- Closes one end of a steel slider, turns its guide balls round and spreads grease.
- Datum: slider end face; places are y from the centre / z from the bench.
- Balls of 4 mm go from ±20.9/16.5 to return holes at ±13.9/16.5. Half-round inserts, radius 3.5 and 6 high, form the inside of the turns.
- Slider: 2.5 mm holes at ±15/11, 3.5 deep; M2.5 threads at ±16.4/23.5.
- A 12 mm screw turns at 0/23.
- Grease enters by an M4 nipple at 11.5/28 and goes to 0/12.75 and both return holes.
- At 0/12.75 a hollow stem, 5.2 across, ends flush with the slider. It belongs to the deflector of the ball nut inside, leads grease there and is held in by this cap alone.
- A wiper lies outside. Its rivet heads, 2.5 x 0.8, stand at ±16/10.9, ±6/10.9, ±10.6/22.4 and -13.7/28.3; bumper barbs, 3.7 x 2.5, at ±12/17.5.
- A 0.5 mm wire at y ±23.2 hooks in here.
- Room: 43 wide, z 7.3 to 32.3, 10 long; the rail's ball tracks are 1.4 deeper.
- 2,400 a year.

Ball turns, grease grooves and pockets in one small piece call for moulding. Acetal lets the balls slide round.

The turns reach 5.65 deep, so a length of 8.5 leaves 2.85 of wall outside them. The wire's hook holes, 0.8 square and 2.45 deep, thin it to 0.56 at one spot on each turn, and the rooms for the bumper barbs leave 0.84. The cap is 41 wide and clears the rail by 1 a side. Only two scoops reach further, into the rail's tracks, where they pick up the balls.

Two pegs of 2.58 press into the 2.5 holes. They line the turns up with the return holes and hold the cap until it is screwed on.

Grease runs in grooves 1.6 wide and 1 deep in the inner face, which the slider closes. From the port one groove leads under the screw, where two equal branches leave for the guide circuits.

The outer side is cored down to a 2 mm floor. That evens out the walls, and the rivet heads sit in the pockets. Slots 0.65 deep sink the wire's legs below the wiper.

The model, in FreeCAD:

```python
"""End cap, drawn flat: x is the brief's y, y is its z from the bench, and z runs outward from the slider's end face."""

import math
import FreeCAD as App
import Part
from FreeCAD import Vector

edge_break = 0.3
race_y, race_z = 20.9, 16.5
turn_r = 3.5
return_y = race_y - 2 * turn_r
return_d = 4.3
axis_z = 23
block_bottom = 8
nut_return_r = 10.25
cap_length, cap_width, cap_top, cap_corner = 8.5, 41, 32, 3
cap_bore, cap_floor, scoop_r, scoop_start = 13.4, 2, 1.85, 2.4
low_core_z, high_core, side_core = 10.9, (-13.7, 28.3), (10.6, 22.4)
core_slots = [((0, low_core_z), 36, 2.8), (high_core, 9, 3.6)]  # middle, length and width of what is cored out
side_cores = [(s * side_core[0], side_core[1]) for s in (-1, 1)]
core_pins = {2: [(6.6, 29.6), (-6.6, 29.6)], 2.8: [(16.6, 28.3), *side_cores, (7.4, 15.6), (-7.4, 15.6)]}  # by diameter
draft = 1
insert_height = 6
cap_screw_y = 16.4
cap_screw_z = 23.5
cap_screw_hole = 3
peg_y, peg_z, peg_d, peg_length = 15, 11, 2.58, 3  # two pegs line the turns up with the return holes, and hold the cap until it is screwed
port_y, port_z = 11.5, 28
grease_way_width, grease_way_depth = 1.6, 1
grease_branch_y, grease_branch_z = 9, 9.8  # where the two branches turn up to the return holes
bumper_y = 12
bumper_z = 17.5
barb_room_d, barb_room_depth = 4.2, 3
wire_d, wire_y, wire_bend_r, wire_leg, wire_hook = 0.5, 23.2, 0.75, 4, 1.8
wire_slot_width, wire_slot_depth = 0.8, 0.65
turn_y = race_y - turn_r


def make_wire(curves):
    return Part.Wire([c.toShape() for c in curves])


def rounded_rectangle(middle, length, width, r):
    """Outline with round corners, parallel to XY."""
    arcs = []
    for i, (sx, sy) in enumerate([(1, 1), (-1, 1), (-1, -1), (1, -1)]):
        c = middle + Vector(sx * (length / 2 - r), sy * (width / 2 - r), 0)
        angles = [(i + k) * math.pi / 2 for k in (0, 0.5, 1)]
        arcs.append(Part.Arc(*[c + Vector(r * math.cos(a), r * math.sin(a), 0) for a in angles]))
    curves = []
    for arc, following in zip(arcs, arcs[1:] + arcs[:1]):
        curves += [arc, Part.LineSegment(arc.EndPoint, following.StartPoint)]
    return make_wire(curves)


def slot(middle, straight, r):
    """Outline of a slot along x; straight is the distance between the centres of its ends."""
    a, b = middle - Vector(straight / 2, 0, 0), middle + Vector(straight / 2, 0, 0)
    up, out = Vector(0, r, 0), Vector(r, 0, 0)
    return make_wire([
        Part.LineSegment(a - up, b - up),
        Part.Arc(b - up, b + out, b + up),
        Part.LineSegment(b + up, a + up),
        Part.Arc(a + up, a - out, a - up),
    ])


def drafted_slot(middle, straight, r, height, taper):
    """Slot that narrows from its middle's plane along z; a negative height goes down."""
    end_r = r - abs(height) * math.tan(math.radians(taper))
    return Part.makeLoft([slot(middle, straight, r), slot(middle + Vector(0, 0, height), straight, end_r)], True, True)


def drafted_pin(x, y, d, depth):
    """Round core that narrows downwards from the cap's outer face."""
    end_r = d / 2 - depth * math.tan(math.radians(draft))
    return Part.makeCone(end_r, d / 2, depth, Vector(x, y, cap_length - depth))


def ball_turns():
    """Cutters for both turns in an end cap, with the seats of their inserts."""
    turns = []
    h, r = insert_height / 2, return_d / 2
    for s in (-1, 1):
        c = Vector(s * turn_y, race_z, 0)
        section = make_wire([
            Part.LineSegment(c + Vector(0, -h, 0), c + Vector(turn_r, -h, 0)),
            Part.LineSegment(c + Vector(turn_r, -h, 0), c + Vector(turn_r, -r, 0)),
            Part.Arc(c + Vector(turn_r, -r, 0), c + Vector(turn_r + r, 0, 0), c + Vector(turn_r, r, 0)),
            Part.LineSegment(c + Vector(turn_r, r, 0), c + Vector(turn_r, h, 0)),
            Part.LineSegment(c + Vector(turn_r, h, 0), c + Vector(0, h, 0)),
            Part.LineSegment(c + Vector(0, h, 0), c + Vector(0, -h, 0)),
        ])
        turns.append(Part.Face(section).revolve(c, Vector(0, -1, 0), 180))
        # The scoops in the raceways end in a narrow land
        length, width = turn_r + 1, insert_height - 2
        corner = Vector(s * (race_y + turn_r / 2) - length / 2, race_z - width / 2, 0)
        turns.append(Part.makeBox(length, width, scoop_start, corner))
    return turns[0].multiFuse(turns[1:])


def grease_way():
    """Cutter for the grease grooves. One leads from the port to the deflector's stem, under the screw.
    There the grease divides in three: down the stem to the nut, and along two equal branches to the guide's turns."""
    r = grease_way_width / 2
    up = Vector(0, 0, grease_way_depth)
    c = Vector(0, axis_z, 0)
    start, split = c + Vector(nut_return_r, 0, 0), c - Vector(0, nut_return_r, 0)
    inner, outer = nut_return_r - r, nut_return_r + r
    diagonal = Vector(math.sqrt(0.5), -math.sqrt(0.5), 0)
    arc = make_wire([
        Part.Arc(c + Vector(outer, 0, 0), start + Vector(0, r, 0), c + Vector(inner, 0, 0)),
        Part.Arc(c + Vector(inner, 0, 0), c + diagonal * inner, c - Vector(0, inner, 0)),
        Part.Arc(c - Vector(0, inner, 0), split - Vector(r, 0, 0), c - Vector(0, outer, 0)),
        Part.Arc(c - Vector(0, outer, 0), c + diagonal * outer, c + Vector(outer, 0, 0)),
    ])
    branches = slot(Vector(0, grease_branch_z, 0), 2 * grease_branch_y, r)
    outlines = [branches]
    legs = [(start, Vector(port_y, port_z, 0)), (split, Vector(0, grease_branch_z, 0))]
    legs += [(Vector(s * grease_branch_y, grease_branch_z, 0), Vector(s * return_y, race_z, 0)) for s in (-1, 1)]
    for a, b in legs:
        along = (b - a) * (1 / (b - a).Length)
        side = Vector(-along.y * r, along.x * r, 0)
        outlines.append(Part.makePolygon([a - side, b - side, b + side, a + side, a - side]))
    way = Part.Face(arc).extrude(up)
    return way.multiFuse([Part.Face(w).extrude(up) for w in outlines]).removeSplitter()


def wire_seat():
    """Cutter under z = 0 for a wire's leg and its hook; the wire's back lies at x = 0."""
    inner, outer, floor = wire_slot_width / 2 - wire_leg, -wire_slot_width / 2 - wire_leg, -wire_hook - wire_slot_depth
    r = wire_bend_r - wire_d / 2
    y = -wire_slot_width / 2
    bend_start = Vector(inner, y, -wire_slot_depth - r)
    bend_middle = Vector(inner + r - r * math.sqrt(0.5), y, -wire_slot_depth - r + r * math.sqrt(0.5))
    bend_end = Vector(inner + r, y, -wire_slot_depth)
    points = [bend_end, Vector(0, y, -wire_slot_depth), Vector(0, y, 0), Vector(outer, y, 0),
              Vector(outer, y, floor), Vector(inner, y, floor), bend_start]
    section = [Part.LineSegment(a, b) for a, b in zip(points, points[1:])]
    section.append(Part.Arc(bend_start, bend_middle, bend_end))
    return Part.Face(make_wire(section)).extrude(Vector(0, wire_slot_width, 0))


def make_end_cap():
    middle = Vector(0, (block_bottom + cap_top) / 2, 0)
    height = cap_top - block_bottom
    inset = cap_length * math.tan(math.radians(draft))
    cap = Part.makeLoft([
        rounded_rectangle(middle, cap_width, height, cap_corner),
        rounded_rectangle(middle + Vector(0, 0, cap_length), cap_width - 2 * inset, height - 2 * inset, cap_corner - inset),
    ], True, True)
    cap = cap.multiFuse([
        drafted_slot(Vector(s * (race_y - 1), race_z, 0), 2, scoop_r, cap_length, draft / 2) for s in (-1, 1)
    ]).removeSplitter()

    cutters = [drafted_pin(0, axis_z, cap_bore, cap_length)]
    cutters += [drafted_pin(s * cap_screw_y, cap_screw_z, cap_screw_hole, cap_length) for s in (-1, 1)]
    # Cored out from the seal's side
    core_depth = cap_length - cap_floor
    for (x, y), length, width in core_slots:
        cutters.append(drafted_slot(Vector(x, y, cap_length), length - width, width / 2, -core_depth, draft))
    for d, places in core_pins.items():
        cutters += [drafted_pin(x, y, d, core_depth) for x, y in places]
    cutters.append(Part.makeCylinder(4 / 2, cap_length + 2, Vector(port_y, port_z, -1)))
    for s in (-1, 1):
        cutters.append(Part.makeCylinder(barb_room_d / 2, barb_room_depth, Vector(s * bumper_y, bumper_z, cap_length - barb_room_depth)))
    for angle in (0, 180):
        seat = wire_seat().translated(Vector(wire_y, 0, 0)).rotated(Vector(0, 0, 0), Vector(0, 0, 1), angle)
        cutters.append(seat.translated(Vector(0, race_z, cap_length)))
    for cutter in cutters:
        cap = cap.cut(cutter)

    pegs = [Part.makeCylinder(peg_d / 2, peg_length, Vector(s * peg_y, peg_z, -peg_length)) for s in (-1, 1)]
    cap = cap.multiFuse(pegs).removeSplitter()
    cap = cap.makeChamfer(edge_break, [e for e in cap.Edges if e.CenterOfMass.z < edge_break - peg_length])
    cap = cap.cut(ball_turns())
    cap = cap.cut(grease_way())
    return cap.removeSplitter()


result = make_end_cap()
Part.show(result)
```
